A powered stilt's foot unit needs a cover that closes its nose and left side, 5 a year, for dry indoor use; positions run from the middle of the wheel axle, x aft, y right, z up. It is welded to a deck above (x -118 to 182, 150 wide, underside at z 91) and at x -98 to a separate right wall with its outer face at y 75; it meets a floor with its underside at z 10 aft of x 58, takes four M3 screws into a tail plate at x 177 and z 19, 41, 63 and 85, and stays above suspension parts that, in the wall's plane, work below a line from z 30 at the nose to z 5 at x 22. A coupling is bolted to the left face by M4 screws at x -14.5 and 32.5, z 31 and 83, and brings 400 N downward; posts and a bar behind the wall take its overturning moment.

The wall only has to carry 400 N in its own plane, about 2.5 MPa over 2 x 81 mm, so 2 mm sheet is enough. I use 5052-H32 because it folds and welds well. One laser-cut strip is folded twice, with 3 mm inside radius, and makes nose and left wall without a weld at either front corner. It ends in a 20 mm return on the right, so that the seam to the other wall lies on flat sheet.

The lower edge runs level with the floor at z 10 in the rear, then climbs from x 22 to z 44 and steps to z 40 at the nose, clear of the suspension. All holes go through the left wall: four of 3.4 mm for the tail plate and four of 4.5 mm for the coupling. The coupling's screws pass through to the posts and the bar, so the thin sheet needs no threads.

CAD program (build123d, mm):

```python
"""Skirt right."""

from build123d import *

SIDES = (-1, 1)
AFT = (1, 0, 0)
LEFT = (0, -1, 0)
CLEAR = {3: 3.4, 4: 4.5, 5: 5.5, 6: 6.6}  # ISO 273 medium
NOSE_X, TAIL_X, BOX_W = -118, 182, 150
DECK_Z = 95
DECK_T = 4
SKIRT_T, SKIRT_BEND, SKIRT_Z = 2, 3, 10
CHIN_Z, CHIN_L, CHIN_STEP, SLOPE_X = 40, 10, 4, 22
SEAM_X = -98  # the brake can't close so deep a U, so the right wall is welded on here
CEILING, WALL_Y = DECK_Z - DECK_T, BOX_W / 2 - SKIRT_T
TAIL_SCREW_Z, TAIL_SCREW_PITCH = 19, 22
CARRIER_Y = 21
CARRIER_T = 10
CARRIER_OUT = CARRIER_Y + CARRIER_T
REAR_T = 10
GUIDE_X = 9
GUIDE_Z = 21
GUIDE_SCREW_X = 23.5
GUIDE_SCREW_Z = (31, 83)
BUFFER_H = 20
SLIDER_H = 50
PLUG_Z = GUIDE_Z + BUFFER_H + SLIDER_H / 2


def at(point, way, x_dir=None):
    """A place whose z points the given way: out of the work, for a screw."""
    return Location(Plane(origin=point, x_dir=x_dir, z_dir=way))


GUIDE = at((GUIDE_X, -BOX_W / 2, PLUG_Z), LEFT, AFT)
TAIL_MID = TAIL_X - REAR_T / 2
TAIL_SCREWS = [at((TAIL_MID, s * BOX_W / 2, TAIL_SCREW_Z + k * TAIL_SCREW_PITCH), (0, s, 0)) for s in SIDES for k in range(4)]
GUIDE_HOLES = [(s * GUIDE_SCREW_X, z - PLUG_Z) for z in GUIDE_SCREW_Z for s in SIDES]
POST_L = WALL_Y - CARRIER_OUT
GUIDE_POSTS = [GUIDE * Pos(x, y, -SKIRT_T - POST_L) for x, y in GUIDE_HOLES[:2]]
BACKING_HOLES = [GUIDE * Pos(x, y, -SKIRT_T) for x, y in GUIDE_HOLES[2:]]


def holes(places, d, depth, start=0):
    """Plain holes that begin start below each place."""
    with Locations(*[place * Pos(0, 0, -start - depth / 2) for place in places]):
        Cylinder(d / 2, depth, mode=Mode.SUBTRACT)


WALL_OUTLINE = [(NOSE_X, CEILING), (NOSE_X, CHIN_Z), (NOSE_X + CHIN_L, CHIN_Z), (NOSE_X + CHIN_L + CHIN_STEP, CHIN_Z + CHIN_STEP), (SLOPE_X, SKIRT_Z), (TAIL_X, SKIRT_Z), (TAIL_X, CEILING)]
coupled = True

with BuildPart() as skirt:
    with BuildSketch() as plan:
        with Locations((NOSE_X, 0)):
            Rectangle(TAIL_X - NOSE_X, BOX_W, align=(Align.MIN, Align.CENTER))
        fillet(plan.vertices().group_by(Axis.X)[0], SKIRT_BEND + SKIRT_T)
        with Locations((NOSE_X + SKIRT_T, 0)):
            RectangleRounded(2 * (TAIL_X - NOSE_X), 2 * WALL_Y, SKIRT_BEND, align=(Align.MIN, Align.CENTER), mode=Mode.SUBTRACT)
        with Locations((SEAM_X, 0)):
            Rectangle(TAIL_X - SEAM_X, BOX_W, align=(Align.MIN, Align.MIN), mode=Mode.SUBTRACT)
    extrude(amount=CEILING)
    with BuildSketch(Plane.XZ):
        Polygon(*WALL_OUTLINE, align=None)
    extrude(amount=BOX_W, both=True, mode=Mode.INTERSECT)
    holes(TAIL_SCREWS[:4], CLEAR[3], SKIRT_T)
    if coupled:
        holes(BACKING_HOLES, CLEAR[4], SKIRT_T, -SKIRT_T)
        holes(GUIDE_POSTS, CLEAR[4], SKIRT_T, -POST_L - SKIRT_T)

result = skirt.part
```
